A balance holds its load with a coil in a magnet's field. This part carries the flux from the magnet's lower face round to the outside of the coil. Heights are above the chassis pad on which it stands.

- Magnet: samarium cobalt ring, 24 mm outside, 4.6 mm bore, 7 mm high, bonded in. A pole shoe of 25 x 6 mm lies on it, with its top at 19.5 mm.
- Coil: 31 mm outside diameter, between 13.5 and 19.5 mm high. Its former reaches down to 12 mm at the lowest. Leave at least 0.5 mm beside it.
- Chassis pad: 40 mm across, with a central hole for a 4 mm dowel that also centres the pole shoe, and 3.4 mm screw holes 9 mm to either side.
- Thermistor: 3.1 x 9 mm, inserted from the front, close to the magnet.
- A lever passes over it at 23 mm and dips by up to 1 mm.
- Dry room, 5 to 35 °C; 3,000 a year.

The flux needs a soft magnetic path with an even gap round the coil, so everything has to run true to one axis. I turn the pot from free-cutting steel and zinc-plate it against rust.

The bore is 32.2 mm, which leaves 0.6 mm outside the coil. With an outside diameter of 40 mm the wall has a section of 442 mm². The magnet's face has 436 mm², so the wall is never more densely filled with flux than the magnet itself and stays well short of saturation.

The floor is 7 mm thick, with a recess 0.5 mm deep and 24.4 mm wide that locates the magnet. That puts the pole shoe's top level with the rim: 6.5 + 7 + 6 = 19.5 mm.

A 4 mm bore takes the dowel, and two M3 threads beside it take screws from below. The thermistor's hole, 3.2 mm wide and 9 mm deep, enters the floor from the front and ends under the magnet's edge.

CAD program (OpenSCAD, mm):

```openscad
// Magnet pot.

$fn = 96;

eps = 0.01;

POT_D = 40;
POT_BORE = 32.2;
POT_H = 19.5;
POT_FLOOR = 7;
POT_SCREW_X = 9;
PROBE_HOLE = 3.2;  // the thermistor, in the floor of the pot
PROBE_L = 9;
PROBE_Z = 3.3;
MAGNET_D = 24;
DOWEL_D = 4;
POT_SCREW_D = 3;

a = POT_BORE / 2;
b = POT_D / 2;
seat = POT_FLOOR - 0.5;

// A piece of revolution about Z from the (radius, z) corners of its section.
module turned(points) {
    rotate_extrude() polygon(points);
}

difference() {
    turned([
        [DOWEL_D / 2, 0],
        [b, 0],
        [b, POT_H - 0.3],
        [b - 0.3, POT_H],
        [a, POT_H],
        [a, POT_FLOOR],
        [MAGNET_D / 2 + 0.2, POT_FLOOR],
        [MAGNET_D / 2 + 0.2, seat],
        [DOWEL_D / 2, seat]
    ]);

    translate([0, -b, PROBE_Z])
        rotate([-90, 0, 0])
            turned([
                [0, -1],
                [PROBE_HOLE / 2, -1],
                [PROBE_HOLE / 2, PROBE_L],
                [0, PROBE_L + 0.3 * PROBE_HOLE]
            ]);

    // Tapped through holes, at the thread's major diameter.
    for (side = [-1, 1])
        translate([side * POT_SCREW_X, 0, -eps])
            cylinder(d = POT_SCREW_D, h = seat + 2 * eps);
}
```
